Housing for a strain wave gear, 8 N m peak, greased only at overhauls. Datum: its front face, z to the rear.

- Front: a mount with a 32 mm bore, M4 screws on a 50 mm square, 3 mm dowel at (-25, 16).
- Inside: shaft seal 26 x 7 from z -12; bearing 28 x 7 from z -0.5, pushed rearward by a 2 mm spring; locating bearing 32 x 9 from z 18.5, with a 1.2 mm circlip behind; turning gear cup, 36.2 mm.
- Fixed gear ring: 50 mm, 6 mm thick, seated at z 56.7, with a 38 mm collar that reaches 2 mm ahead of the seat, eight M3 on a 44 mm circle. Its seat and both bearing seats coaxial within 0.015 mm, the fit in the mount within 0.03 mm, the seal's seat within 0.05 mm.
- Rear: adapter at z 60, M3 at (±26, ±17), O-ring 53 x 1.5.
- Sides: folded cover, 60.6 mm inside, bends along the -x edges. M2.5 screws on +x at z 42 and 56, y ±26.5, and z 9.7, y 0; on ±y at z 44, x ±8. A 3 mm pin on +x at z 5.

400 a year; keep it light.

Coaxial seats decide the making. Both bearing seats and the gear ring's seat are bored in one set-up, from the rear, in a block milled from 6061 square bar and black anodised. Bores therefore grow toward the rear: 28, 32, 38.5 and 50 mm.

The nose is 12 mm long and 31.96 mm across. It centres the housing in its mount and holds the seal. The locating bearing is kept by a circlip, and the spring holds it against that clip without play.

The gear ring's seat is 3.3 mm deep, so part of the ring stands out and can centre the adapter. The wall beside it is 5.3 mm. A face groove 1.15 mm deep squeezes the O-ring by 23 %.

Outside, the block fills the cover at 60.6 mm, and the M2.5 threads go straight into it. The two y sides fall away by 0.5 mm toward the cover's bends, so it slides on without jamming.

The model, in FreeCAD:

```python
"""Gear housing."""

import math
import FreeCAD as App
import Part
from FreeCAD import Vector

PITCH = {2: 0.4, 2.5: 0.45, 3: 0.5, 4: 0.7, 5: 0.8}
TAP_DEPTH = {2.5: 6, 3: 7, 4: 7}
DRILL_POINT = 140
PIN_D, PIN_HOLE = 3, 2.98
PIN_L = 8
LEAD_IN = 0.5
SHORT_LEAD_IN = 0.3
PILOT_PLAY = 0.04  # comes off the gear housing's nose
CORD, GROOVE_W, GROOVE_DEPTH = 1.5, 2, 1.15  # O-rings in face grooves, squeezed by 23 %
CUP_AT = 28.4
FLOOR_T = 7.6
PILOT_D = 32
MOUNT_SQUARE = 50
MOUNT_TAP_DEPTH = 10
DOWEL_XY = (-25, 16)
DOWEL_DEPTH = 5
SPLINE_D = 50
SPLINE_PCD = 44
SPLINE_SCREWS = 8
HOUSING_AT = CUP_AT + FLOOR_T
HOUSING_W = 60.6
HOUSING_L = 60
HOUSING_CORNER = 3
EASED_FROM, EASED_BY = -12, 0.5  # two sides fall away toward the box cover's bends
NOSE_L = 12
NOSE_BORE = 23
SEAL_D = 26
SEAL_W = 7
SUPPORT_D = 32
SUPPORT_W = 9
SUPPORT_Z = 18.5
STEADY_D, STEADY_W = 28, 7  # bearing 6902, whose outer ring slides under the wave spring
SPACER_L = 12
STEADY_Z = SUPPORT_Z - SPACER_L - STEADY_W
SPRING_FITTED = 2
SPRING_Z = STEADY_Z - SPRING_FITTED
BORE_CLIP_D, BORE_CLIP_T = 33.7, 1.2  # DIN 472 for a bore of 32
CLIP_PLAY = 0.1
BORE_GROOVE_Z = SUPPORT_Z + SUPPORT_W - CLIP_PLAY  # the spring holds bearing and circlip against the groove's rear wall
CAVITY_D, CAVITY_Z = 38.5, 31.5
SPLINE_Z = 56.7  # the circular spline stands half in the housing and half in the adapter, and centres the one on the other
ADAPTER_HOLES = [(x, y) for x in (-26, 26) for y in (-17, 17)]
HOUSING_O_RING = 53
BOX_SCREW_Z, BOX_SCREW_X = 80, (-8, 8)
HAT_SCREW_Y = 26.5
HAT_FRONT_Z = (78, 92)
BRACKET_SCREW_Z = 45.7
BRACKET_PIN_Z, BRACKET_PIN_H = 41, 1.5


def circle_of(count, pcd, start=0.0):
    """Points evenly spaced on a pitch circle."""
    turns = [math.radians(start + 360 * k / count) for k in range(count)]
    return [(pcd / 2 * math.cos(a), pcd / 2 * math.sin(a)) for a in turns]


def square_of(side):
    return [(x * side / 2, y * side / 2) for x in (-1, 1) for y in (-1, 1)]


def on_face(points, z, way=1):
    """Places on the face at z, which looks to +z (way 1) or to -z (way -1)."""
    turn = App.Rotation(Vector(1, 0, 0), 0 if way > 0 else 180)
    return [App.Placement(Vector(x, y, z), turn) for x, y in points]


def facing(x, y, z, normal):
    """A place on one of the box's long faces: its z runs along the normal."""
    return App.Placement(Vector(x, y, z), App.Rotation(Vector(0, 0, 1), Vector(*normal)))


def chamfered(corners):
    """An outline from corners (u, v) and (u, v, chamfer)."""
    points = []
    for k, (u, v, *size) in enumerate(corners):
        if not size:
            points.append((u, v))
            continue
        for other in (corners[k - 1], corners[(k + 1) % len(corners)]):
            share = size[0] / math.dist((u, v), other[:2])
            points.append((u + (other[0] - u) * share, v + (other[1] - v) * share))
    return points


def half_section(corners):
    """The face of a round piece, from corners (radius, z) and (radius, z, chamfer)."""
    points = [Vector(r, 0, z) for r, z in chamfered(corners)]
    return Part.Face(Part.makePolygon(points + points[:1]))


def revolved(section):
    return section.revolve(Vector(0, 0, 0), Vector(0, 0, 1), 360)


def drill_depth(d, depth):
    """How deep the full diameter of a tap drill goes."""
    return depth + 3 * PITCH[d]


def point_length(d):
    return d / 2 / math.tan(math.radians(DRILL_POINT / 2))


def tapped(d, depth=None):
    """A blind tapped hole that runs down from z = 0."""
    depth = depth or TAP_DEPTH[d]
    core, deep = d - PITCH[d], drill_depth(d, depth)
    return revolved(half_section([(0, 0), (0, -deep - point_length(core)), (core / 2, -deep), (core / 2, -depth), (d / 2, -depth), (d / 2, 0)]))


def reamed(depth):
    """A blind pin hole that runs down from z = 0."""
    core, deep = PIN_D - 0.2, depth + 0.6
    return revolved(half_section([(0, 0), (0, -deep - point_length(core)), (core / 2, -deep), (core / 2, -depth), (PIN_HOLE / 2, -depth), (PIN_HOLE / 2, 0)]))


def o_ring_groove(bore):
    """The radii of a face groove for an O-ring of this bore."""
    return (bore + CORD - GROOVE_W) / 2, (bore + CORD + GROOVE_W) / 2


def groove_ring(bore, face):
    """What that groove takes out of the face at this z."""
    inner, outer = o_ring_groove(bore)
    return revolved(half_section([(inner, face - GROOVE_DEPTH), (outer, face - GROOVE_DEPTH), (outer, face), (inner, face)]))


def placed(tool, places):
    """Copies of a tool at these places."""
    return [tool.transformed(place.toMatrix()) for place in places]


SPLINE_HOLES = circle_of(SPLINE_SCREWS, SPLINE_PCD)
MOUNT_HOLES = square_of(MOUNT_SQUARE)
HOUSING_HAT_HOLES = [(HOUSING_W / 2, y, z - HOUSING_AT) for z in HAT_FRONT_Z for y in (-HAT_SCREW_Y, HAT_SCREW_Y)]
HOUSING_BRACKET_HOLE = (HOUSING_W / 2, 0, BRACKET_SCREW_Z - HOUSING_AT)
HOUSING_BRACKET_PIN = (HOUSING_W / 2, 0, BRACKET_PIN_Z - HOUSING_AT)
HOUSING_BOX_HOLES = [(x, side * HOUSING_W / 2, BOX_SCREW_Z - HOUSING_AT) for side in (-1, 1) for x in BOX_SCREW_X]

nose, shoulder, groove_end = (PILOT_D - PILOT_PLAY) / 2, SUPPORT_Z - CLIP_PLAY, BORE_GROOVE_Z + BORE_CLIP_T + CLIP_PLAY
half = HOUSING_W / 2
housing = Part.makeBox(HOUSING_W, HOUSING_W, HOUSING_L, Vector(-half, -half, 0))
housing = housing.makeFillet(HOUSING_CORNER, [e for e in housing.Edges if e.BoundBox.ZLength > HOUSING_L / 2])
for side in (-1, 1):
    outline = [(EASED_FROM, half), (-half, half - EASED_BY), (-half, half + 1), (EASED_FROM, half + 1), (EASED_FROM, half)]
    wedge = Part.Face(Part.makePolygon([Vector(x, side * y, 0) for x, y in outline]))
    housing = housing.cut(wedge.extrude(Vector(0, 0, HOUSING_L)))
housing = housing.fuse(revolved(half_section([(0, -NOSE_L), (nose, -NOSE_L, LEAD_IN), (nose, 0), (0, 0)]))).removeSplitter()

# Seats of the seal and both bearings, circlip groove, room for the flexspline and seat of the circular spline
housing = housing.cut(revolved(half_section([
    (0, -NOSE_L), (SEAL_D / 2 + LEAD_IN, -NOSE_L), (SEAL_D / 2, LEAD_IN - NOSE_L),
    (SEAL_D / 2, SEAL_W - NOSE_L), (NOSE_BORE / 2, SEAL_W - NOSE_L), (NOSE_BORE / 2, SPRING_Z),
    (STEADY_D / 2, SPRING_Z), (STEADY_D / 2, shoulder, LEAD_IN), (SUPPORT_D / 2, shoulder), (SUPPORT_D / 2, BORE_GROOVE_Z),
    (BORE_CLIP_D / 2, BORE_GROOVE_Z), (BORE_CLIP_D / 2, groove_end), (SUPPORT_D / 2, groove_end), (SUPPORT_D / 2, CAVITY_Z, LEAD_IN),
    (CAVITY_D / 2, CAVITY_Z), (CAVITY_D / 2, SPLINE_Z), (SPLINE_D / 2, SPLINE_Z), (SPLINE_D / 2, HOUSING_L - SHORT_LEAD_IN),
    (SPLINE_D / 2 + SHORT_LEAD_IN, HOUSING_L), (0, HOUSING_L)])))
housing = housing.cut(groove_ring(HOUSING_O_RING, HOUSING_L))

holes = placed(tapped(3), on_face(SPLINE_HOLES, SPLINE_Z) + on_face(ADAPTER_HOLES, HOUSING_L))
holes += placed(tapped(4, MOUNT_TAP_DEPTH), on_face(MOUNT_HOLES, 0, -1))
holes += placed(reamed(DOWEL_DEPTH), on_face([DOWEL_XY], 0, -1))
holes += placed(reamed(PIN_L - BRACKET_PIN_H), [facing(*HOUSING_BRACKET_PIN, (1, 0, 0))])
holes += placed(tapped(2.5), [facing(*at, (1, 0, 0)) for at in (*HOUSING_HAT_HOLES, HOUSING_BRACKET_HOLE)]
                + [facing(*at, (0, at[1], 0)) for at in HOUSING_BOX_HOLES])
housing = housing.cut(holes)

result = housing
Part.show(result)
```
